For launch, a folded solar wing rests on cones on the satellite's wall. A release unit sits inside each cone and must be changed after every test. This part joins cone and wall. Datum: the cone's axis.

- Wall: two M5 inserts at (42, 42) and (−42, −42) mm, and a 16 mm cable hole on the axis.
- Cone: base 84 mm across, a pilot 44 mm in diameter and 4.3 mm long, and three M4 threads on a 30 mm radius at 15°, 135° and 255°.
- The release unit, 36 mm in diameter, leaves the cone from the wall side.
- Cone and part come off the wall together and must return to the same place.
- Mirror tiles leave a bare square of 112 mm.
- Launch load: 300 N sideways, 61 mm above the wall.
- Four a year.

A flat plate is enough, cut by laser from 4.76 mm 6061-T6; the screw holes are then drilled and countersunk. It is 110 mm square with 8 mm corners, so it fits the bare patch in the tiles.

The 44.2 mm hole takes the cone's pilot with 0.1 mm of play all round, so the pilot bears only if the cone slips. The M4 screws carry the side load: drawn to 2 kN each, they hold 3 × 2000 × 0.2 = 1200 N by friction, four times the 300 N. The hole also lets the release unit out from behind. The three M4 screws come from the wall side and are countersunk, so the plate lies flat on the wall.

The two M5 screws stand outside the cone's base, 59 mm from the axis, where a key reaches them. They are countersunk too: their heads centre the plate each time it goes back, so the cone meets the folded wing in the same place.

Sideways load tips the plate with 300 × 61 = 18 N m. Its corners reach 78 mm out, or a little less after rounding, which keeps the screws' pull to a few hundred newtons.

The model, in CadQuery:

```python
"""Hold-down pad."""

import cadquery as cq

PAD = 110
PAD_T = 4.76
PAD_SCREW = 42
CONE_PILOT_D, CONE_SCREW_R = 44, 30
CLEAR = {3: 3.4, 4: 4.5, 5: 5.5, 6: 6.6, 8: 9}
SUNK_HEAD, SUNK = 2.24, 0.2  # ISO 10642: the head in diameters, and how far it lies under the face


def sunk_d(d):
    """The countersink's diameter at the face."""
    return SUNK_HEAD * d + 2 * SUNK


def pad_screws(about=(0, 0)):
    return [(about[0] + s * PAD_SCREW, about[1] + s * PAD_SCREW) for s in (-1, 1)]


def make_pad():
    pad = (
        cq.Workplane("XY")
        .box(PAD, PAD, PAD_T, centered=(True, True, False))
        .edges("|Z")
        .fillet(8)
    )
    pad = (
        pad.faces(">Z")
        .workplane(origin=(0, 0, 0))
        .hole(CONE_PILOT_D + 0.2)
        .pushPoints(pad_screws())
        .cskHole(CLEAR[5], sunk_d(5), 90)
    )
    # Seen from below, y is reversed: -15 here is 15 degrees from above
    return (
        pad.faces("<Z")
        .workplane(origin=(0, 0, 0))
        .polarArray(CONE_SCREW_R, -15, 360, 3)
        .cskHole(CLEAR[4], sunk_d(4), 90)
    )


result = make_pad()
```
